A glass condenser stands upright beside our instrument's housing. A clamp higher up carries its weight. Your part steadies the lower end against hoses that may tug sideways with some 30 N.

The glass jacket is 82 mm across, and its axis is 59 mm from the housing wall. The straight part of the jacket begins 2 mm above your part's lower face; below that it is a dome. The lowest side port's underside is 29 mm above the same face. A 3 mm rubber liner, in two halves, goes between glass and metal and is bonded to your part.

The wall has holes for two M5 screws from inside, 24 mm apart and level, 9.5 mm above the lower face. The condenser is lowered in from above, before its hose caps go on. Solvent drips are possible. Plan for 200 a year.

Since the glass comes in from above, the ring can be closed: no joint, no clamp screws, and nobody can overtighten it on the glass.

A bore of 87.4 mm would grip the glass. With 3 mm of rubber it would leave 81.4 for the 82 mm jacket, a squeeze of 0.3 mm all round. That is too tight for glass that must slide in. Rubber of 60 Shore A, about 3.5 N/mm2, squeezed by a tenth, presses with at least 0.35 N/mm2 on 3.14 x 82 x 17 = 4380 mm2, or 1530 N. At a dry friction of 0.5 the condenser would need a push of some 770 N, and might break in someone's hands. A jacket 1% under size would be loose instead.

So the bore is 89.4 mm. That leaves 83.4, so a jacket of 82 mm, give or take 1%, goes in freely with 0.3 to 1.1 mm of room all round, and the rubber stops it there when a hose tugs. Liner halves cut for an 87.4 mm bore bend out to this one as they are bonded, and leave 3 mm more between their ends.

It is milled from 6061 plate in one piece with its foot. The 19 mm height gives the liner a long face and still ends 10 mm below the side port. The ring wall is 7.3 mm. The foot, 44 mm wide, runs out to the housing wall, with 6 mm radii where it meets the ring.

A 30 N tug along the wall, 59 mm out, loads the screw pair with 30 x 59 / 24 = 74 N, little for M5. Their threads are 10 mm deep, and about 3 mm of metal remains between the drill's tip and the bore. The aluminium itself withstands drips of the usual solvents; the paint is for looks, and some of them, such as acetone, soften it.

The part in build123d (millimetres):

```python
"""Lower ring."""

from math import hypot
from build123d import *

VIAL_THREAD = 9
CUP_THREAD = 14.7
PITCH = {3: 0.5, 4: 0.7, 5: 0.8, 6: 1, 8: 1.25, 12: 1, 16: 1, VIAL_THREAD: 1.814, CUP_THREAD: 2.117}
CORE = {3: 2.5, 4: 3.3, 5: 4.2, 6: 5, 8: 6.8, 12: 11, 16: 15, VIAL_THREAD: 7.6, CUP_THREAD: 13}
MIDDLE = [(0, 0)]


def grid(xs, ys):
    return [(x, y) for y in ys for x in xs]


def both(v):
    return -v, v


BASE_W = 450
CONDENSER_AT = (-284, 280)
RING_T = 19
RING_BORE = 44.7  # radius; inside 3 of rubber, the glass has 0.3 to 1.1 of room all round
LOWER_RING_R = 52
RING_FOOT = -CONDENSER_AT[0] - BASE_W / 2
RING_HOLES = grid(both(12), (RING_T / 2,))
CUT = Mode.SUBTRACT
FOOTED = (Align.CENTER, Align.CENTER, Align.MIN)


def spots(at, level, axis="z", way=1):
    """Frames at the points "at" on a face across the axis, with z along way x axis."""
    frames = {"z": lambda u, v: Plane((u, v, level), (1, 0, 0), (0, 0, way)),
              "y": lambda u, v: Plane((u, level, v), (1, 0, 0), (0, way, 0)),
              "x": lambda u, v: Plane((level, u, v), (0, 1, 0), (way, 0, 0))}
    return [frames[axis](*p).location for p in at]


def rod(d, start, end, at=MIDDLE, axis="z", mode=Mode.ADD):
    with Locations(*spots(at, min(start, end), axis)):
        Cylinder(d / 2, abs(end - start), align=FOOTED, mode=mode)


def bore(d, start, end, at=MIDDLE, axis="z"):
    rod(d, start, end, at, axis, CUT)


def drilled(d, depth, level, at=MIDDLE, axis="z", way=1):
    """Blind holes with the drill's point, from a face that looks along way x axis."""
    with Locations(*spots(at, level, axis, way)):
        add(lathe_form([(0, 0), (d / 2, 0), (d / 2, -depth), (0, -depth - 0.3 * d)]), mode=CUT)


def tapped(d, depth, level, at=MIDDLE, axis="z", way=1):
    drilled(CORE[d], depth + 2 * PITCH[d], level, at, axis, way)
    bore(d, level, level - way * depth, at, axis)


def bevelled(points):
    """An outline whose corners (u, v, c) are chamfered by c."""
    out = []
    for before, corner, after in zip(points[-1:] + points, points, points[1:] + points):
        if len(corner) == 2:
            out.append(corner)
            continue
        for other in (before, after):
            share = corner[2] / hypot(other[0] - corner[0], other[1] - corner[1])
            out.append(tuple(corner[i] + share * (other[i] - corner[i]) for i in (0, 1)))
    return out


def lathe_form(points):
    """The solid of a half section (r, z) turned about z."""
    with BuildPart() as form:
        with BuildSketch(Plane.XZ):
            Polygon(*bevelled(points), align=None)
        revolve(axis=Axis.Z)
    return form.part


with BuildPart() as p:
    with BuildSketch() as plan:
        Circle(LOWER_RING_R)
        Rectangle(RING_FOOT, 44, align=(Align.MIN, Align.CENTER))
        fillet(plan.vertices().group_by(Axis.X)[-2], 6)
        Circle(RING_BORE, mode=CUT)
    extrude(amount=RING_T)
    tapped(5, 10, RING_FOOT, RING_HOLES, "x")

result = p.part
```
